- Job: closes the front end of a slag zone under a laser cutting table, and leads hot slag and small scrap into a trolley.
- Datum: underside of the bed's cross member, at its centre line; x from the machine's middle.
- Hangs from that underside, which is 31 mm wide. The next zone's plate, falling the other way, may hang from the same member.
- Bed walls: 1670 mm apart.
- Trolley: its wall's top edge lies 282 mm below the datum, outer face 160 mm and inner face 163 mm behind it. It rolls out sideways.
- A fume duct passes through: x -730 to -510, from the datum down to 223 mm below. Its top flanges reach x -792 and -448, with screw heads below them. Air tubes run along its right face, out to x -497.
- Load: falling scrap of a few kilograms, with sparks.
- 900 a year.

Slag must slide, not lie, and must land inside the trolley. The plate falls at 58° and ends 190 mm behind the member's centre. That is 25 mm inside the trolley's wall and about 5 mm above its edge, so the trolley still rolls out.

It is 1.9 mm DC01 sheet, laser cut and painted black, with one fold: a short flange lies against the member, held by four M6 screws. At 1656 mm long it leaves 7 mm to each bed wall.

The duct needs a stepped notch. The narrow part is 240 mm wide and ends 3 mm below the duct; it leaves room on the right for the air tubes. At the top the notch widens to 350 mm for the duct's flanges and their screws. A strip of about 59 mm remains below the notch and keeps the plate in one piece. Left of the duct, a 33 mm tongue of flange takes the outermost screw.

The part in CadQuery (millimetres):

```python
"""Hopper slope."""

import cadquery as cq

PAN = 1.9  # sheet gauge
BEND = 2  # inside radius
CLEAR = 6.6
CROSS_LOW = 380
DUCT_X = -620
DUCT_WIDE = 220
DUCT_LOW = 157
DUCT_FLANGE = 62
DUCT_WALL = DUCT_X + DUCT_WIDE / 2
HOPPER_HALF, HOPPER_LOW, HOPPER_TOP, HOPPER_SPREAD, HOPPER_HOLES = 828, 104, 18, 190, (-812, -400, 200, 800)


def span(middle, size):
    return (middle - size / 2, middle + size / 2)


# (y, z) points of the section
top, foot = cq.Vector(HOPPER_TOP, 0), cq.Vector(HOPPER_SPREAD, HOPPER_LOW - CROSS_LOW)
down = (foot - top).normalized()
normal = cq.Vector(-down.y, down.x)
square = normal * 6
lip = 4 - HOPPER_TOP
inner = top - (normal + cq.Vector(0, 1)) * (PAN / (1 + normal.y))
under = foot - normal * PAN

plate = (
    cq.Workplane("YZ")
    .polyline([(lip, 0), (top.x, top.y), (foot.x, foot.y), (under.x, under.y), (inner.x, inner.y), (lip, -PAN)])
    .close()
    .extrude(HOPPER_HALF, both=True)
)
plate = plate.edges(cq.selectors.NearestToPointSelector((0, top.x, top.y))).fillet(BEND + PAN)
plate = plate.edges(cq.selectors.NearestToPointSelector((0, inner.x, inner.y))).fillet(BEND)

for (x0, x1), z in (
    ((DUCT_WALL - DUCT_WIDE - 3, DUCT_WALL + 17), DUCT_LOW - 3),
    (span(DUCT_X, DUCT_WIDE + 2 * DUCT_FLANGE + 6), CROSS_LOW - 14),
):
    end = top + down * ((z - CROSS_LOW) / down.y)
    a, b = end - square, end + square
    notch = (
        cq.Workplane("YZ", origin=(x0, 0, 0))
        .polyline([(a.x, a.y), (b.x, b.y), (b.x, 5), (lip - 6, 5), (lip - 6, a.y)])
        .close()
        .extrude(x1 - x0)
    )
    plate = plate.cut(notch)

screws = (
    cq.Workplane("XY")
    .pushPoints([(x, 0) for x in HOPPER_HOLES])
    .circle(CLEAR / 2)
    .extrude(-PAN)
)
result = plate.cut(screws)
```
